- Sits in each screw hole of a plastic lid and keeps the screw's clamping force off the plastic.
- Datum: the lid's underside, on the hole's axis.
- Lid: 4 mm thick at the screw, with a 7.1 mm hole.
- Below: a brass insert's flat head, 8 mm across, level with the datum.
- Above: an M4 washer, 9 mm outside and 4.3 inside, under a pan-head screw.
- The screws' places scatter, so each must be able to shift at least 0.5 mm any way.
- Clamping force about 1 kN, kept up for years.
- Hose water reaches it.
- 32 a year.

Plastic creeps under a steady 1 kN, so the force has to run from washer to insert through metal. The length is the lid's own 4 mm.

The outside is 7 mm, which leaves 0.05 mm all round for adhesive. The bore is a compromise between float and wall. At 5.4 mm an M4 screw can shift 0.7 mm each way, and the wall is still 0.8 mm. At the chamfered end the ring of 11.3 mm² carries 1000 / 11.3 = 88 MPa, which stainless steel stands easily. This end lies on the insert, and even at full float its edge, at 3.3 + 0.7 = 4 mm, just stays on the 8 mm head.

It is turned from 303 bar, which cuts freely and doesn't rust in the wet, and parted off. A 0.2 mm chamfer at one end starts it in the hole.

The part in CadQuery (millimetres):

```python
"""Lid sleeve."""

import cadquery as cq

LID_EAR_T = 4
LID_SLEEVE = (7, 5.4)

outside, bore = LID_SLEEVE
result = (
    cq.Workplane("XY")
    .circle(outside / 2)
    .extrude(LID_EAR_T)
    .faces("<Z")
    .edges()
    .chamfer(0.2)
    .cut(cq.Workplane("XY").circle(bore / 2).extrude(LID_EAR_T))
)
```
